The rod is a lever with two jobs in a sachet machine's film drive. A spring pulls it down to press two wheels together, and an eccentric lifts it to part them. It lies level inside the cabinet, behind the front panel.

It starts at the side face of a swinging aluminium block, which is the datum. The block has an M8 thread there, 16 mm deep, and the rod must seat on the face. The spring's loop, of 1.6 mm wire, hangs on the rod at 68 mm and must stay there. It pulls with 40 N.

The eccentric, of acetal, turns under the rod at 207 mm. With the wheels closed its top is 8 mm below the thread's axis, and it mustn't touch the rod. After half a turn it offers a flat, 12 mm long, 5.2 mm above that axis, and carries about 17 N. The block then tilts by less than 3 degrees. The rod slides on the eccentric without grease. 300 a year are needed.

Bright 304 bar needs no finish and gives the eccentric a smooth surface to slide on. The rod is 10 mm thick, so its underside stands 3 mm above the eccentric when the wheels are closed, and the whole spring force reaches the wheels. Half a turn then lifts it by 10.2 mm. The 17 N at 207 mm would bend it by 17 x 207³ / (3 x 193,000 x 491) = 0.5 mm, a small loss from that lift.

One end is turned to M8, 14 mm long, with a relief 6 mm in diameter so that the shoulder seats on the block. If the relief carried the spring's moment alone, it would see 40 N x 68 mm / 21 mm³ = 130 MPa, which 304 bears.

A groove 3 mm wide and 8 mm across at its root keeps the spring's loop at 68 mm. If the loop crept along the rod, the wheels' grip would change. Past the shoulder the rod is 220 mm long and ends 13 mm beyond the eccentric's axis, so the flat is always fully under it.

CAD program (CadQuery, mm):

```python
"""Release rod."""

import cadquery as cq
from math import ceil

PITCH = {3: 0.5, 4: 0.7, 5: 0.8, 6: 1, 8: 1.25, 10: 1.5}
LEAD_IN = 0.5  # chamfer on the plain end
PULL_D = 36
PULL_Y = PULL_D / 2
HOUSING_W = 32
RELEASE_ROD_D = 10
RELEASE_ROD_L = 220
RELEASE_THREAD = 14
RELEASE_NECK = 8
NIP_SPRING_Y = -102


def threaded(m, length, pitch=None):
    """The steps of an outside thread from its tip to its shoulder, where it has a DIN 76 relief."""
    pitch = pitch or PITCH[m]
    relief = max(1.5, ceil(3 * pitch) / 2)
    return [(m, length - relief), (round(m - 1.6 * pitch, 1), relief)]


def groove(root, outer, width, z):
    return (
        cq.Workplane("XY", origin=(0, 0, z - width / 2))
        .circle((outer + 1) / 2)
        .circle(root / 2)
        .extrude(width)
    )


(thread_d, thread_l), (relief_d, relief_l) = threaded(8, RELEASE_THREAD)

thread = (
    cq.Workplane("XY", origin=(0, 0, -RELEASE_THREAD))
    .circle(thread_d / 2)
    .extrude(thread_l)
    .faces("<Z")
    .chamfer(0.8)
)
relief = cq.Workplane("XY", origin=(0, 0, -relief_l)).circle(relief_d / 2).extrude(relief_l)

rod = (
    cq.Workplane("XY")
    .circle(RELEASE_ROD_D / 2)
    .extrude(RELEASE_ROD_L)
    .faces(">Z")
    .chamfer(LEAD_IN)
    .union(relief)
    .union(thread)
    .cut(groove(RELEASE_NECK, RELEASE_ROD_D, 3, -NIP_SPRING_Y - PULL_Y - HOUSING_W / 2))
)

result = rod
```
